A satellite antenna must stand above the end of a drone's arm, clear of the motor electronics. Design the support between them. Datum: arm axis above the motor, x outward, z up.

- Below: a housing with a flat rim at z = 15, 50 × 33 mm with 9 mm corners, centred on x = 3. It has 1.7 mm pilots at (−11, ±12), and 2.6 mm cross holes at x = 14, z = 11. Its inner side walls are at y = ±14.1.
- Above: a 40 mm round antenna, 28 g, its underside at z = 52, centred on x = 16.
- A cap over the antenna has a 50 mm bore and a 54 mm rim that lands at z = 29.
- A radio aerial, 12 mm wide and 0.8 mm thick, rises inside at x = 14 to z = 41. A thin coaxial lead also passes.
- Radio waves must get through. Showers, vibration, 3 g landings: under 2 N.
- 200 a year.

Radio waves rule out metal, and the load is tiny, so PA12 with walls near 2 mm will do.

The shape follows its three neighbours. A lid covers the housing's rim, a 22 mm neck rises from it, and a flare spreads to 54 mm to meet the cap. A 49.8 mm spigot centres the cap with 0.2 mm for adhesive. Above it the wall tapers to a 40 mm rim under the antenna.

The room inside is 18 mm wide at the neck, 46 mm at the flare and 36 mm at the top. No solid core could be drawn out of that, so I sinter it in one piece rather than mould and join two.

The 18 mm passage takes the aerial and the lead. Two screws hold the lid's inner end. At the outer end, two tabs reach down inside the housing and take screws from the sides, since the flare would block a driver from above.

The part in build123d (millimetres):

```python
"""RTK neck."""

from build123d import *

UP = (0, 0, 1)
FORE = (1, 0, 0)
LEFT = (0, 1, 0)
ADD = Mode.ADD
CUT = Mode.SUBTRACT
SIDES = (1, -1)


def both(*spots):
    return [(x, side * y) for x, y in spots for side in SIDES]


GLUE = 0.2
SMALL_CLEAR = 2.6
SMALL_PILOT = 1.7
MOUNT_TOP, MOUNT_X, MOUNT_LENGTH, MOUNT_WIDTH, MOUNT_R = 15, 3, 50, 33, 9
TIP_SCREWS, TIP_LID = both((-11, 12)), 2.5
TAB_Y, TAB_WIDTH, TAB_END, TAB_SCREW_Z, TAB_SEAT = (7.5, 13.8), 8, 7.4, 11, 17
AERIAL_X = 14
RTK_X = 16
RTK_NECK = 22
RTK_D = 54
RTK_Z = 29
PATCH_Z = 52
PATCH_D = 40


def on(at, way=UP, x_dir=None):
    return Plane(Vector(at), x_dir=x_dir, z_dir=Vector(way))


def oblong(plane, length, width, r=0):
    with BuildSketch(plane) as sketch:
        RectangleRounded(length, width, r) if r else Rectangle(length, width)
    return sketch.sketch


def disc(plane, d, other=None):
    with BuildSketch(plane) as sketch:
        Ellipse(d / 2, other / 2) if other else Circle(d / 2)
    return sketch.sketch


def outline(plane, corners, r=0, inset=0):
    turning = sum(a[0] * b[1] - a[1] * b[0] for a, b in zip(corners, corners[1:] + corners[:1]))
    with BuildSketch(plane) as sketch:
        Polygon(*(corners if turning > 0 else corners[::-1]), align=None)
        if inset:
            offset(amount=-inset, kind=Kind.INTERSECTION)
        if r:
            fillet(sketch.vertices(), r)
    return sketch.sketch


def block(x, y, z, r=0, mode=ADD):
    """A pad or pocket between two values on each axis, with upright corners of radius r."""
    extrude(oblong(on((sum(x) / 2, sum(y) / 2, min(z))), abs(x[1] - x[0]), abs(y[1] - y[0]), r), abs(z[1] - z[0]), mode=mode)


def span(size, middle=0):
    return middle - size / 2, middle + size / 2


def boss(spots, way, d, length, mode=ADD):
    spots = spots if isinstance(spots, list) else [spots]
    extrude([disc(on(at, way), d).face() for at in spots], length, dir=Vector(way).normalized(), mode=mode)


def hole(spots, way, d, depth):
    boss(spots, way, d, depth, CUT)


def level(spots, z):
    return [(x, y, z) for x, y in spots]


def turned(profile, axis=Axis.Z, mode=ADD):
    """Revolves corners given as (diameter, place along the axis)."""
    across = Vector(LEFT) if abs(axis.direction.X) > 0.9 else Vector(FORE)
    plane = Plane(axis.position, x_dir=across, z_dir=across.cross(axis.direction))
    revolve(outline(plane, [(d / 2, h) for d, h in profile]), axis, mode=mode)


def tip_lid():
    loft([oblong(on((MOUNT_X, 0, MOUNT_TOP + z)), MOUNT_LENGTH - less, MOUNT_WIDTH - less, MOUNT_R - less / 2) for z, less in ((0, 0), (TIP_LID, 2))])
    hole(level(TIP_SCREWS, MOUNT_TOP), UP, SMALL_CLEAR, TIP_LID)


def tip_tabs(top):
    for side in SIDES:
        block(span(TAB_WIDTH, AERIAL_X), [side * y for y in TAB_Y], (TAB_END, top))
    hole((AERIAL_X, -TAB_SEAT, TAB_SCREW_Z), LEFT, SMALL_PILOT, 2 * TAB_SEAT)


axis, spigot = Axis((RTK_X, 0, 0), UP), RTK_D - 4 - GLUE
with BuildPart() as part:
    tip_lid()
    turned([(0, MOUNT_TOP + 1), (RTK_NECK, MOUNT_TOP + 1), (RTK_NECK, 22), (RTK_D - 6, RTK_Z - 3), (RTK_D, RTK_Z - 1), (RTK_D, RTK_Z), (spigot, RTK_Z), (spigot, RTK_Z + 4),
            (PATCH_D, PATCH_Z), (0, PATCH_Z)], axis)
    turned([(0, MOUNT_TOP), (RTK_NECK - 4, MOUNT_TOP), (RTK_NECK - 4, 23.5), (spigot - 3.5, RTK_Z - 1), (spigot - 3.5, RTK_Z + 4), (PATCH_D - 4, PATCH_Z), (0, PATCH_Z)], axis, CUT)
    tip_tabs(MOUNT_TOP + TIP_LID)

result = part.part
```
